Each of 1,000 hand punches a year carries its own serial number on a small tag, screwed to the top of its wooden base. The tag's place is the strip between the base's rounded end, which becomes flat 6 mm in, and a name plate whose nearest edge is 19.5 mm in; pilots for two 2.2 mm round-head wood screws lie 12.5 mm from the end, 16.5 mm either side of the centre line. It must stay legible indoors for the life of the punch, and match a brass name plate 0.91 mm thick.

The neighbouring plate settles the material: the same 0.91 mm brass sheet, laser cut and tumbled, so both come from one stock.

A strip 13 mm wide fills the flat from 6 to 19 mm and leaves 0.5 mm to the name plate. It is 41 mm long, which puts 2.65 mm of brass between each screw hole and the end. The holes are 2.7 mm, with room for slightly misplaced pilots.

Corners of 5.5 mm radius leave nothing sharp to catch a sleeve or a duster. The face is left plain, because the number differs on every tag and can be marked between the screws, where nearly 29 mm is free between their heads.

CAD program (CadQuery, mm):

```python
"""Number tag. The origin is the middle of its underside, on the base's centre line and 12.5 mm in from its end; X runs along the base."""

import cadquery as cq

PLATE_T, PLATE_HOLE = 0.91, 2.7  # sheet of 20 SWG; American 20 gauge brass is 0.81
TAG_L = 41
TAG_W = 13
TAG_CORNER = 5.5
TAG_PITCH = 33

result = (
    cq.Workplane("XY")
    .rect(TAG_W, TAG_L)
    .extrude(PLATE_T)
    .edges("|Z")
    .fillet(TAG_CORNER)
    .faces(">Z")
    .workplane(origin=(0, 0, PLATE_T))
    .pushPoints([(0, -TAG_PITCH / 2), (0, TAG_PITCH / 2)])
    .hole(PLATE_HOLE)
)
```
